- The soft gripping face of a robot fingertip. It covers a pressure sensor and passes the touch on to it.
- Datum: centre of the sensor's seat; lengths run toward the fingertip's end, heights outward.
- Sensor: 8 mm across, 0.8 mm thick, for up to 100 kPa, in a metal cup 9 mm across whose rim stands 0.3 mm high and whose underside is at -1.
- Fingertip: 6 mm thick. Its dovetail runs from -8.5 to 10.5 at height -1, and is 0.7 mm shorter at each end at height -2.5, where the fingertip's shoulder lies. Behind -11.2 the fingertip rises again.
- The sensor's lead, in a 1.2 mm jacket, leaves toward the palm, 2.1 mm to the left of the middle, seen from outside with the fingertip's end up.
- The pad must stay on in use, and also cover the finger's end. Bonding to the cup is allowed.
- Push: up to 4 N. At rest the sensor should feel the pad evenly.
- Quantity: 1,000 a year.

Grip, softness and undercuts that must stretch over a core point to silicone, pressed in a two-part mould. At 1,000 a year one small mould pays.

The pad is a cap 25.7 mm long and about 10.4 mm wide, and stands 4 mm above the seat with a gentle crown. Its hollow is 0.2 mm shorter than the dovetail at each end, so it sits stretched, and a lip hooks 0.6 mm under the cup. Bonding to the cup does the rest.

The roof stands 0.4 mm clear of the sensor except for a boss 7.4 mm across, which just touches it. Touch therefore arrives on the sensor's face and not on its edge, of which the outer 0.3 mm stays free. If all of a 4 N push went through the boss, it would be 4 / 43.0 mm² = 93 kPa on average, under the sensor's 100 kPa. A boss 5.6 mm across would make it 4 / 24.6 mm² = 160 kPa, about 60% over.

A channel lets the lead out toward the palm without squeezing it. Its inner end lies 2.8 mm from the middle: if it stopped at the boss's edge, at 3.7 mm, a ridge of silicone up to 0.6 mm thick would press on the lead's cores beside the sensor. The thinnest place is the skin beside the cup, about 0.7 mm; its wear is to be tested.

The part in CadQuery (millimetres):

```python
"""Finger pad."""

import cadquery as cq

CORE_T = 6
PAD_ENDS, PAD_W, PAD_END_W, PAD_H, PAD_SKIRT = (-11, 14.7), 11, 8, 4, 2.5  # from the sensor's middle and its seat; the pad forms the finger's end
PAD_CROWN, PAD_CORNER, PAD_EDGE = 45, 2.5, 2
TENON, TENON_UNDERCUT, PAD_RELIEF, PAD_BOSS = (-8.5, 10.5), 0.7, 0.4, 7.4  # the pad is stretched over a dovetail, and bears on the sensor with a boss
PAD_STRETCH, PAD_LIP = 0.2, 0.6  # it is drawn so far into each end of the dovetail, and hooks so far under the cup
SENSOR_D, SENSOR_T = 8, 0.8
CUP_D = 9
CUP_T = 1
CUP_RIM = 0.3
CUP_PLAY = 0.1
LEAD_D = 1.2
CHANNEL_END = 2.8  # from the sensor's middle: no silicone is left beside the sensor to press on the lead's cores
GROOVE_DEPTH = 1.5
LEAD_SUNK = GROOVE_DEPTH - LEAD_D / 2


def tenon(less=0):
    """The corners of the dovetail that carries the sensor's cup, along the finger and out of the sensor's seat."""
    start, end = TENON[0] + less, TENON[1] - less
    return [(start + TENON_UNDERCUT, -PAD_SKIRT), (start, -CUP_T), (end, -CUP_T), (end - TENON_UNDERCUT, -PAD_SKIRT)]


def disc(diameter, z, height):
    """A round of the sensor's seat, from z upwards."""
    return cq.Workplane("XY", origin=(0, 0, z)).circle(diameter / 2).extrude(height)


def pad_hollow():
    """The room in the pad for the dovetail, the cup, the sensor and its lead. Its roof stands clear of the sensor, but for the boss."""
    corners = tenon(less=PAD_STRETCH)
    roof = [(y, z + PAD_RELIEF) for y, z in corners[1:3]]
    lead = cq.Workplane("XY", origin=(LEAD_SUNK - CORE_T / 2, PAD_ENDS[0], -PAD_SKIRT)).box(
        LEAD_D, -PAD_ENDS[0] - CHANNEL_END, PAD_SKIRT + SENSOR_T, centered=(True, False, False)
    )
    return (
        cq.Workplane("YZ")
        .polyline(corners[:2] + roof + corners[2:])
        .close()
        .extrude(CORE_T / 2, both=True)
        .union(disc(CUP_D - 2 * PAD_LIP, -PAD_SKIRT, PAD_SKIRT))
        .union(disc(CUP_D, -CUP_T, CUP_T + CUP_RIM))
        .union(disc(SENSOR_D + 2 * CUP_PLAY, 0, SENSOR_T + PAD_RELIEF))
        .cut(disc(PAD_BOSS, SENSOR_T, PAD_RELIEF))
        .union(lead)
    )


side = [(PAD_END_W / 2, PAD_ENDS[0]), (PAD_W / 2, 0), (PAD_END_W / 2, PAD_ENDS[1])]
outline = (
    cq.Sketch()
    .polygon(side + [(-x, y) for x, y in reversed(side)] + side[:1])
    .vertices("<X or >X")
    .fillet(PAD_CROWN)
    .reset()
    .vertices("<Y or >Y")
    .fillet(PAD_CORNER)
    .reset()
)
crown = cq.Workplane("YZ", origin=(0, 0, PAD_H - PAD_CROWN)).circle(PAD_CROWN).extrude(PAD_W, both=True)

result = (
    cq.Workplane("XY", origin=(0, 0, -PAD_SKIRT))
    .placeSketch(outline)
    .extrude(PAD_SKIRT + PAD_H + 1)
    .intersect(crown)
    .faces(">Z")
    .edges()
    .fillet(PAD_EDGE)
    .cut(pad_hollow())
)
```
